Design the axle on which a three-step planet gear, 5 mm in the bore and 13.8 mm long, turns in a bicycle hub's carrier. Taking the foot of the pin's hole as zero, the hole is 5 mm wide up to 2.4 mm; the gear spans 2.5 to 16.3; the flange above has a 4 mm hole from 16.4 to 19.0, and the pin may stand out of it by 0.3 mm at most. The pin enters from below, after which another part closes the hole at -0.1 mm. The worst load is 1.5 kN, centred 5.3 mm up, in grease, and 600,000 pins are used a year.

Since the hole is closed from below, the pin needs only a stop at the top. A shoulder gives it: the body is 4.97 mm thick and 16.3 mm long, and a 3.97 mm tip goes on to 19.0 mm, level with the flange. The shoulder meets the flange after 0.1 mm, and the foot has another 0.1 mm, so no ring or press fit is needed.

The supports are centred at 1.2 and 17.7 mm. The load of 1.5 kN, 4.1 mm from the lower one, bends the pin with 1,500 x 4.1 x 12.4 / 16.5 = 4.6 N m, or about 380 MPa in the body. The thin tip sits at the lightly loaded end.

Hardened 100Cr6 suits both the bending and the gear that turns on it. The blank is headed from wire, hardened and ground centreless on both diameters, with chamfers that lead it through the gear and into the flange.

The model, in FreeCAD:

```python
"""Upper pin."""

import FreeCAD as App
import Part
from FreeCAD import Vector

play = 0.06
end_play = 0.1
edge = 0.3
joint_z = 14.8
spline_h = 3.2
upper_roof_z = 34.4
flange_z = 37
pin_d, pin_tip_d = 5, 4

shoulder, top = (z - joint_z - spline_h for z in (upper_roof_z - end_play, flange_z))

pin_r = (pin_d - play / 2) / 2
tip_r = (pin_tip_d - play / 2) / 2

profile = Part.makePolygon([
    Vector(0, 0, 0),
    Vector(0, 0, top),
    Vector(tip_r - edge, 0, top),
    Vector(tip_r, 0, top - edge),
    Vector(tip_r, 0, shoulder),
    Vector(pin_r - edge, 0, shoulder),
    Vector(pin_r, 0, shoulder - edge),
    Vector(pin_r, 0, edge / 2),
    Vector(pin_r - edge / 2, 0, 0),
    Vector(0, 0, 0),
])

result = Part.Face(profile).revolve(Vector(0, 0, 0), Vector(0, 0, 1), 360)
Part.show(result)
```
